A folded sheet housing covers the lift and electrical bay behind a laboratory water bath. It has a front, roof and rear but open ends, and this part closes one end. The same part, turned half round, must close the other. Heights are from the deck.
- Front and rear walls: inner faces 321 mm apart. Roof underside at 239.5 mm.
- Its outer face is flush with the housing's end.
- M4 screws enter from outside, all 13 mm in from the outer face: two through the roof, 100 mm either side of the middle, and one each through front and rear at 88 mm.
- A 12 mm high plate lies on the deck just behind the front wall, starting 13 mm from the outer face at one end of the housing and 14.5 mm at the other.
- Spills and wiping from outside; hands touch the edges during service.
- It carries no load.
- The bay holds 230 V parts and wiring, so this metal cover needs a protective earth.
- 80 a year.

With no load to carry, 1.5 mm DC01 is enough, laser-cut, folded and powder coated. The screws come from three directions, so three edges get flanges 22 mm deep. At 13 mm in, an M4 clinch nut then sits clear of both the bend and the edge. The sheet itself would hold only two turns of thread.

The front flange can't run down to the deck, because it would strike the plate that starts 13 mm in. At the other end the rear flange becomes the front one, so I end both at 20 mm, 8 mm above that plate. Only the flat face continues as a tongue to 0.5 mm above the deck, so the opening is closed but for that gap, a slot 3 mm wide and 20 mm high at each side of the tongue, below the bends, and a notch 4 mm wide and 3 mm high at each upper corner, where the flanges meet.

Everything is symmetrical about the middle, which lets one blank serve both ends. The long cut edges are broken by 0.2 mm before folding, for the hands that reach in.

The screws' heads bear on powder coat, so they can't be relied on for an earth, and a loose mains wire could make the cover live. The flat face therefore has a 4 mm hole for a flush-headed M4 earth stud, pressed in from outside, on the middle line and 150 mm above the deck. The stud and the sheet under its lug, 10 mm across, are masked during coating, and a lead runs from it to the housing's earth stud. That stud has to take one more lug from each end, about 2 mm of thread in all, which I ask of the housing's designer.

CAD program (OpenSCAD, mm):

```openscad
// Housing side. The deck is at z = 972; x runs inward from the outer face, and y = 0 is the middle.

$fn = 96;
eps = 0.01;

SHEET = 1.5;
EDGE_BREAK = 0.2;  // the panels' cut edges are broken by brushing before they are folded and coated
DECK = 972;
HOUSING_Y = [296, 620];
HOUSING_TOP = 1213;
LIFT_PLATE = 12;
LIFT_BED = DECK + LIFT_PLATE;
CLINCH_4 = 5.4;  // shank
SIDE_X = 13;
SIDE_Z = 1060;

half = (HOUSING_Y[1] - HOUSING_Y[0]) / 2 - SHEET;
low = LIFT_BED + 8;
top = HOUSING_TOP - SHEET;
depth = 22;

function arc(c, r, from, to, n = $fn / 4) =
    [for (i = [0:n]) let (a = from + (to - from) * i / n) c + r * [cos(a), sin(a)]];

// Profile of a folded sheet: a flange along x with a broken free edge, and a web along y.
// The outer corner is at the origin; the bend's inside radius is t.
module folded(flange, web, t = SHEET, edge = EDGE_BREAK) {
    centre = [2 * t, 2 * t];
    polygon(concat(
        arc(centre, 2 * t, 270, 180),
        [[0, web], [t, web]],
        arc(centre, t, 180, 270),
        [[flange - edge, t], [flange, t - edge], [flange, edge], [flange - edge, 0]]
    ));
}

// The flat with its front and back flanges
module pan() {
    for (side = [0, 1])
        mirror([0, side, 0])
            translate([0, -half, low])
                linear_extrude(top - 2 * SHEET - low)
                    folded(depth, half + 1);
}

// The flat's lower end, between the flanges, down to the deck
module tongue(edge = EDGE_BREAK) {
    bottom = DECK + 0.5;
    rotate([90, 0, 0])
        linear_extrude(2 * (half - 2 * SHEET), center = true)
            polygon([
                [edge, bottom], [SHEET - edge, bottom], [SHEET, bottom + edge],
                [SHEET, low + 1], [0, low + 1], [0, bottom + edge]
            ]);
}

module top_flange() {
    width = 2 * (half - 2 * SHEET - 1);
    translate([0, -width / 2, top])
        rotate([-90, 0, 0])
            linear_extrude(width)
                folded(depth, top - low);
}

difference() {
    union() {
        pan();
        tongue();
        top_flange();
    }

    for (y = [-100, 100])
        translate([SIDE_X, y, top - SHEET - eps])
            cylinder(d = CLINCH_4, h = SHEET + 2 * eps);

    translate([SIDE_X, 0, SIDE_Z])
        rotate([90, 0, 0])
            cylinder(d = CLINCH_4, h = 2 * half + 2 * eps, center = true);

    // for the M4 earth stud, pressed in from outside
    translate([-eps, 0, DECK + 150])
        rotate([0, 90, 0])
            cylinder(d = 4, h = SHEET + 2 * eps);
}
```
